A welding gun's arm hangs from this part, which a spring-loaded piston holds down in a collision clutch. A blow tilts it, and it must then lift the piston.

Heights are from the plane of three ball centres.
- Balls: 12 mm, evenly spaced on a 36 mm circle, one on the cotter's side, each with a plain 6 mm shank reaching 14 mm inwards from its centre.
- Piston: flat face at +9.5 mm, pressing with 445 to 630 N, with a 3 mm air hole on its axis. Air must escape through this part.
- Below: a 30 mm opening from +4 to -10.5 mm.
- Arm: top at -36.5 mm, with a 19 mm bore whose floor is at -56.5 mm. An M6 screw comes up on the axis. A 16 mm cotter crosses at -47.5 mm; its flat, inclined 5°, bears 8 mm off axis.
- Moment through the arm: 30 N·m.
- Yearly need: 1,000.

I make plate, hub and shank in one piece, so no joint can loosen between the balls and the arm. It is turned from 42CrMo4 bar, tempered to 30 HRC, and nickel plated.

The 18.95 mm shank slides into the arm. Where it leaves the arm, 30 N·m gives 30,000 / 668 = 45 MPa, and a 2 mm fillet eases the step to the hub.

The 25 mm hub is 13 mm high and takes the ball shanks in reamed holes, 0.02 mm tight. Above it, a 36 mm plate, 3 mm thick, clears the balls by 0.5 mm. Its rim does the lifting when the shaft tilts, so it is rounded to 2 mm, hardened and ground.

A notch 12 mm wide, cut at 5°, gives the cotter a flat to wedge on, which also sets the arm's direction. The end is tapped M6. A 3 mm hole from the top meets a 2.5 mm cross hole, through which the piston's air leaves.

The part in CadQuery (millimetres):

```python
"""Clutch shaft. Tilting plate, hub and stub in one; the plate's rim lifts the piston. The origin lies in the plane of the ball centres."""

import cadquery as cq

TIGHT = 0.02  # where a steel pin is pressed in
PLAY = 0.05  # between bare machined faces
COARSE = {2: 0.4, 3: 0.5, 5: 0.8, 6: 1, 8: 1.25}
TAP_DRILL = {2: 1.6, 3: 2.5, 5: 4.2, 6: 5, 8: 6.8}
SHAFT_D = 19
BALL_COUNT = 3
BALL_Z = 47
STEM_D = 6
STEM_HOLE = 9
HUB_D, HUB_H, PLATE_D, PLATE_T, PLATE_R = 25, 13, 36, 3, 2
VENT_D, VENT_DEPTH, CROSS_VENT_D, VENT_Z = 3, 7, 2.5, 4  # the room above the piston breathes through the hub
ARM_Z = 83.5
COTTER_AT = (-15, -11)
WEDGE, NOTCH_FLAT, NOTCH_W = 5, 8, 12
SHAFT_SINK = 20  # the shaft's end seats on the floor of its bore, which sets the arm's height
END_TAP = 12.5


def half_section(*corners):
    """Section of a round piece. A corner is (diameter, height)."""
    return cq.Workplane("XZ").polyline([(d / 2, z) for d, z in corners]).close()


def rim(piece, d, z):
    """The circular edge of that diameter at that height."""
    return piece.edges("%CIRCLE").filter(
        lambda e: abs(e.radius() - d / 2) < 1e-3 and abs(e.Center().z - z) < 1e-3
    )


def tapped_hole(place, d, depth):
    """A blind thread, drilled two pitches deeper."""
    return place.cboreHole(TAP_DRILL[d], d, depth, depth + 2 * COARSE[d])


def pointed_hole(d, depth):
    """A hole that ends in the drill's point."""
    return half_section((0, 0), (d, 0), (d, -depth), (0, -depth - 0.3 * d)).revolve(360, (0, 0, 0), (0, 1, 0))


d, end, hub, top = SHAFT_D - PLAY, BALL_Z - ARM_Z - SHAFT_SINK, HUB_H / 2, HUB_H / 2 + PLATE_T
shaft = half_section(
    (0, end), (d, end), (d, -hub), (HUB_D, -hub), (HUB_D, hub), (PLATE_D, hub), (PLATE_D, top), (0, top)
).revolve(360, (0, 0, 0), (0, 1, 0))
shaft = rim(shaft, d, end).chamfer(1)
shaft = rim(shaft, HUB_D, -hub).chamfer(0.5)
shaft = rim(shaft, PLATE_D, hub).chamfer(0.3)
shaft = rim(shaft, d, -hub).fillet(2)
shaft = rim(shaft, HUB_D, hub).fillet(1)
shaft = rim(shaft, PLATE_D, top).fillet(PLATE_R)

stem_hole = pointed_hole(STEM_D - TIGHT, STEM_HOLE).rotate((0, 0, 0), (0, 1, 0), 90)
stem_holes = (
    cq.Workplane("XY")
    .polarArray(HUB_D / 2, 180, 360, BALL_COUNT)
    .eachpoint(lambda place: stem_hole.val().moved(place))
)
vent = pointed_hole(VENT_D, VENT_DEPTH).translate((0, 0, top))
cross_vent = cq.Workplane("YZ", origin=(0, 0, VENT_Z)).circle(CROSS_VENT_D / 2).extrude(HUB_D / 2)
notch = (
    cq.Workplane("XY")
    .box(SHAFT_D, SHAFT_D, NOTCH_W)
    .translate((-NOTCH_FLAT - SHAFT_D / 2, 0, BALL_Z - ARM_Z + COTTER_AT[1]))
    .rotate((0, 0, 0), (0, 0, 1), -WEDGE)
)

shaft = shaft.cut(stem_holes).cut(vent)
shaft = tapped_hole(shaft.faces("<Z").workplane(), 6, END_TAP)
shaft = shaft.cut(cross_vent).cut(notch)

result = shaft
```
